- A floor-watching distance sensor must look ahead and 32° down from under a robot's deck, so that the robot sees stairs in time. This part holds it there.
- Datum: the middle of the sensor's back face.
- Sensor: 38 x 12 x 9 mm, 6 g, with two 3.2 mm holes 15 mm to each side. Its 2.5 mm lead leaves the middle of its back, with the plug already on.
- Deck: 3 mm sheet, its underside 8.5 mm above the datum. It has two 3.4 mm holes, 8 mm to each side and 6.5 mm behind the datum; screws come from above.
- Indoors and dry; only the sensor's weight and the shake of driving at 1 m/s.
- Three in each robot, 180 a year.

What matters here is the angle, since it decides where the beam meets the floor. A bent bracket would need an accurate bend, with 58° between its legs, and nuts for four screws. A small PA12 block, printed from powder, has the angle built in and takes thread-forming screws directly, with no tool to pay for.

The block is 40 mm wide, 1 mm more than the sensor at each end. Its front face slopes by 32°, and its flat top bears on the deck. Two 2.3 mm pilot holes go in square to the slope and two more come down from the top, all 8.5 mm deep for 2.9 mm screws.

A 4 mm slot runs through the middle and is open at the top. The 2.5 mm lead is laid in before the block is screwed up, so its plug never has to pass a hole. A 3 mm web under the slot keeps both halves together.

The model, in build123d:

```python
"""Sensor wedge. Hangs under the upper deck and tips a drop sensor toward the floor; its seat is at the origin, with Y up and Z ahead."""

from math import cos, radians, sin, tan
from build123d import *

UP = (0, 0, 1)
REAR = (0, 1, 0)
RIGHT = (1, 0, 0)
UNDER = (Align.CENTER, Align.CENTER, Align.MAX)
SIDES = (-1, 1)
PILOT = {2.2: 1.7, 2.9: 2.3, 3.5: 2.8}
STRAIGHT = 20
DROP = (38, 12, 9)
DROP_SCREW = 15
AHEAD_ANGLES, AHEAD_R, AHEAD_Z, AHEAD_DIP, WEDGE, WEDGE_SCREW = (-30, 0, 30), 197, 313.5, 32, (13, 6), (8, 6.5)
UPPER_Z = 325
UPPER_T = 3


def at(x, y, z, way=UP, x_way=None):
    """A place whose z axis points along way."""
    return Location(Plane((x, y, z), x_dir=x_way or (REAR if abs(way[0]) > 0.9 else RIGHT), z_dir=way))


def on_rim(angle, r, z):
    """A place on the round of base or body: z outward, y up."""
    a = radians(angle)
    return at(r * sin(a), -r * cos(a) + (-STRAIGHT if abs(angle) < 90 else STRAIGHT), z, (sin(a), -cos(a), 0), (cos(a), sin(a), 0))


WEDGE_PLACES = [on_rim(a, AHEAD_R, AHEAD_Z) for a in AHEAD_ANGLES]
AHEAD_PLACES = [p * Rot(X=AHEAD_DIP) for p in WEDGE_PLACES]  # a sensor's back, z along its beam
AHEAD_SCREWS = [p * Pos(s * DROP_SCREW, 0, DROP[2]) for p in AHEAD_PLACES for s in SIDES]
WEDGE_SCREWS = [p * at(s * WEDGE_SCREW[0], UPPER_Z - AHEAD_Z, -WEDGE_SCREW[1], (0, 1, 0)) for p in WEDGE_PLACES for s in SIDES]


def holes(d, depth, places):
    """Round holes that go in against the z axis of each place."""
    with Locations(*places):
        Cylinder(d / 2, depth, align=UNDER, mode=Mode.SUBTRACT)


def seen_from(origin, places):
    return [origin.inverse() * p for p in places]


(deep, low), top, slope = WEDGE, UPPER_Z - UPPER_T - AHEAD_Z, tan(radians(AHEAD_DIP))
with BuildPart() as part:
    with BuildSketch(Plane.ZY):
        Polygon((-deep, top), (-deep, -low), (-low * slope, -low), (low * slope, low), (low * slope, top), align=None)
    extrude(amount=DROP[0] / 2 + 1, both=True)
    with Locations((0, -low / 2, 0)):  # way for the lead
        Box(4, 2 * top, 2 * deep, align=(Align.CENTER, Align.MIN, Align.CENTER), mode=Mode.SUBTRACT)
    holes(PILOT[2.9], 8.5, [p * Pos(Z=-DROP[2]) for p in seen_from(WEDGE_PLACES[0], AHEAD_SCREWS[:2])])
    holes(PILOT[2.9], 8.5, [p * Pos(Z=-UPPER_T) for p in seen_from(WEDGE_PLACES[0], WEDGE_SCREWS[:2])])

result = part.part
```
